This is the floor of a robot arm's turret, bolted on a slewing reducer's output (92 mm across, eight M8 on a 70 mm circle) and tilted by up to 500 N m. With x forward from the slewing axis, it carries two upright 15 mm plates centred 94.5 mm right and 105.5 left, each with M8 threads at x = 22, 74, 126 and 178 and 6 mm dowels at 48 and 152; a stop post on the centreline with M8 at 124 and 178; a lug below at x = 95 (M12); and a hose post at x = -112, 17 right (M10). Covers enclose it from x = -138 to 268 and 168.5 mm to each side, fixed by M5 screws; a fixed deck is 7 mm below, a 6 mm setting pin passes at x = -95, 45 left, and 100 are needed a year.

Everything on the turret is located from this plate, so it is one flat piece of 15 mm 6061: laser cut, then drilled, reamed and tapped, with the recess and counterbores milled.

A 92 mm recess, 3 deep, centres it on the reducer. The eight M8 screws share the tilt as 4 × 500 N m / (8 × 0.07 m) = 3.6 kN each at most. Averaged across the full 337 mm width the plate sees about 40 MPa; close to the reducer it is more, which is to be tested.

The deck is only 7 mm below, so the screws that come up into the side plates and stop post sit in counterbores 8 mm deep. Reamed 6 mm holes take the dowels. The thickness also leaves room for M5 threads in all four edges, which hold the covers without brackets.

The part in FreeCAD (millimetres):

```python
"""Turret base."""

import math
import FreeCAD as App
import Part
from FreeCAD import Vector

SKIN = 1.5
WALL = 2
CYCLO_140, CYCLO_170 = (140, 110, 126, 6, 92, 70, 48), (170, 136, 153, 8, 110, 84, 60)
PITCH = {3: 0.5, 4: 0.7, 5: 0.8, 6: 1, 8: 1.25, 10: 1.5, 12: 1.75, 13.16: 1.337, 20.96: 1.814}
CLEAR = {3: 3.4, 4: 4.5, 5: 5.5, 6: 6.6, 8: 9, 10: 11, 12: 12.5}
TURRET_X = (-140, 270)
TURRET_HALF = 170
SHOULDER = (100, 750)
THICK, RECESS = 15, 3  # turret plates; depth of a reducer's pilot
SLEW_LUG_R = 95
SLEW_MARK = (-95, 45)
ARM_W = 60
CRANK_IN = 38
SHOULDER_CHEEK = ARM_W / 2 - RECESS + CYCLO_170[6]
ELBOW_CHEEK = CRANK_IN + THICK - RECESS + CYCLO_140[6]
CHEEK_SCREW_X, CHEEK_DOWEL_X = (-78, -26, 26, 78), (-52, 52)
STOP_SCREW_X = (124, 178)
TURRET_SIDE_SCREW_X, TURRET_END_SCREW_Y = (-100, 65, 230), (-140, 0, 140)
LOOM_POST_AT = (-112, -17)
UP = Vector(0, 0, 1)
RIGHT = Vector(1, 0, 0)
LEFT = Vector(-1, 0, 0)
SIDES = (-1, 1)


def polar(radius, angle):
    return radius * math.cos(math.radians(angle)), radius * math.sin(math.radians(angle))


def ring(diameter, count, z=0):
    """Points on a bolt circle."""
    return [(*polar(diameter / 2, 360 * k / count), z) for k in range(count)]


def holes(part, diameter, spots, way, depth):
    return part.cut([Part.makeCylinder(diameter / 2, depth, Vector(*spot), way) for spot in spots])


def seat(part, diameter, depth):
    """A bore for a bearing or a pilot, up from z = 0, with its lead-in."""
    lead_in = Part.makeCone((diameter + 1) / 2, diameter / 2, 0.5)
    bore = Part.makeCylinder(diameter / 2, depth - 0.5, Vector(0, 0, 0.5))
    return part.cut(lead_in.fuse(bore))


def blind_threads(part, size, spots, way, depth):
    """Tapped holes, with the core drilled three pitches deeper."""
    part = holes(part, size, spots, way, depth)
    return holes(part, round(size - PITCH[size], 1), spots, way, depth + 3 * PITCH[size])


def cheek_feet(offsets, z):
    return [(SHOULDER[0] + x, y, z) for x in offsets for y in (-SHOULDER_CHEEK - THICK / 2, ELBOW_CHEEK + THICK / 2)]


def base_screws(z):
    """The screws from under the turret's base into cheeks and stop post."""
    return cheek_feet(CHEEK_SCREW_X, z) + [(x, 0, z) for x in STOP_SCREW_X]


rear, front, half = TURRET_X[0] + WALL, TURRET_X[1] - WALL, TURRET_HALF - SKIN
screws = base_screws(0)

base = Part.makeBox(front - rear, 2 * half, THICK, Vector(rear, -half, 0))
base = base.makeFillet(5, [e for e in base.Edges if e.BoundBox.ZLength > THICK / 2])
base = seat(base, CYCLO_140[4], RECESS)
base = holes(base, CLEAR[8], ring(CYCLO_140[5], 8) + screws, UP, THICK)
base = holes(base, 14, screws, UP, 8)
base = holes(base, 6, cheek_feet(CHEEK_DOWEL_X, 0) + [(*SLEW_MARK, 0)], UP, THICK)
base = holes(base, CLEAR[12], [(SLEW_LUG_R, 0, 0)], UP, THICK)
base = holes(base, 10, [(*LOOM_POST_AT, 0)], UP, THICK)
for s in SIDES:
    base = blind_threads(base, 5, [(x, s * half, THICK / 2 + 2) for x in TURRET_SIDE_SCREW_X], Vector(0, -s, 0), 12)
for x, way in ((rear, RIGHT), (front, LEFT)):
    base = blind_threads(base, 5, [(x, y, THICK / 2 + 2) for y in TURRET_END_SCREW_Y], way, 12)

result = base
Part.show(result)
```
